- Slides in a honed 32 mm bore and switches 300 L/min of oil at 320 bar.
- All positions are measured from the middle of the bore, and are the same on both sides.
- Bore grooves, 14 mm wide: pump at 0, cylinder ports at ±23.8, tank at ±47.6.
- The bore ends at ±80. There, spring-loaded washers with 20.6 mm holes rest on the body and must hold the spool centred.
- Cover floors at ±135 stop it after 12 mm each way.
- In the middle all ports are joined; at each end one cylinder port gets pump oil and the other drains. Paths must open and shut gradually.
- Pilot oil, up to 250 bar, pushes on either end.
- Filtered mineral oil is the only lubricant. 2,000 a year.

The spool must seal by fit alone, so it is turned from 16MnCr5, case hardened and ground to 31.98 mm, which leaves 0.01 mm a side.

Each switching land is 10 mm long in a 14 mm groove, so 2 mm is open at both edges in the middle. After 12 mm it covers the 9.8 mm wall between two grooves. Four milled notches in each edge reach 3 mm into the land, and the path shuts between 2 and 5 mm of travel instead of at once.

The outer lands end at ±80, level with the steps, so the washers locate the spool without play. Stubs of 20 mm pass through the washers and end at ±123, 12 mm from the cover floors.

The 19 mm neck leaves 521 mm² for the oil. Held against its stop by 250 bar, it carries 804 × 25 / 284 = 71 MPa. Shallow grooves round the lands even out the pressure.

The part in FreeCAD (millimetres):

```python
"""Main spool. Notches let each switching edge open and shut by degrees."""

from math import radians, tan
import FreeCAD as App
import Part
from FreeCAD import Vector

RIGHT = Vector(1, 0, 0)
UP = Vector(0, 0, 1)
NG25 = lambda x, y: (77 - x, y - 46.05)
PORTS = dict(P=NG25(77, 17.5), T=NG25(29.4, 17.5), A=NG25(53.2, 74.6), B=NG25(100.8, 74.6))
END_X = 95
BORE = 32
STROKE = 12
PITCH = PORTS["A"][0]
STEP_X = 80
COVER_DEPTH = 40
SPOOL_PLAY = 0.02
MAIN_SPOOL = dict(d=BORE - SPOOL_PLAY, neck=19, stub=20, lands=[(PITCH - 5, PITCH + 5), (60, STEP_X)],
                  end=END_X + COVER_DEPTH - STROKE, grooves=[PITCH, 64, 68, 72, 76], groove=(1, 0.5), root=1, centre=2.5)
METERING_D, METERING_L, METERING_DEPTH, METERING_COUNT = 10, 3, 3, 4  # notches in each switching edge
METERING_Z = [s * (edge + out * (METERING_D / 2 - METERING_L)) for s in (1, -1) for edge, out in zip(MAIN_SPOOL["lands"][0], (-1, 1))]


def rod(d, start, end):
    """A cylinder along z."""
    return Part.makeCylinder(d / 2, end - start, Vector(0, 0, start))


def hole(places, way, d, depth):
    """Flat-bottomed cylinders that cut the milled notches."""
    return [Part.makeCylinder(d / 2, depth, p, way) for p in places]


def spool(d, neck, stub, lands, end, grooves, groove, root, centre):
    """Two switching and two outer lands with balancing grooves, and a stub at each end."""
    tip = rod(stub, lands[-1][1], end)
    tip = tip.makeChamfer(0.5, [e for e in tip.Edges if e.CenterOfMass.z > end - 0.01])
    body = rod(neck, 0, lands[-1][0])
    body = body.multiFuse([tip] + [rod(d, start, stop) for start, stop in lands]).removeSplitter()
    roots = [e for e in body.Edges if isinstance(e.Curve, Part.Circle)
             and abs(e.Curve.Radius - neck / 2) < 0.01 and 0.01 < e.Curve.Center.z < lands[1][0] + 0.01]
    body = body.makeFillet(root, roots)
    cuts = [Part.makeCone(0, centre * tan(radians(30)), centre, Vector(0, 0, end - centre))]
    for z in grooves:
        start, stop = z - groove[0] / 2, z + groove[0] / 2
        cuts.append(rod(d + 1, start, stop).cut(rod(d - 2 * groove[1], start, stop)))
    for c in cuts:
        body = body.cut(c)
    return body.fuse(body.mirror(Vector(0, 0, 0), UP)).removeSplitter()


part = spool(**MAIN_SPOOL)
notches = []
for k in range(METERING_COUNT):
    way = App.Rotation(UP, 360 * k / METERING_COUNT).multVec(RIGHT)
    notches += hole([way * (BORE / 2) + Vector(0, 0, z) for z in METERING_Z], way * -1, METERING_D, METERING_DEPTH)

result = part.cut(notches).removeSplitter()
Part.show(result)
```
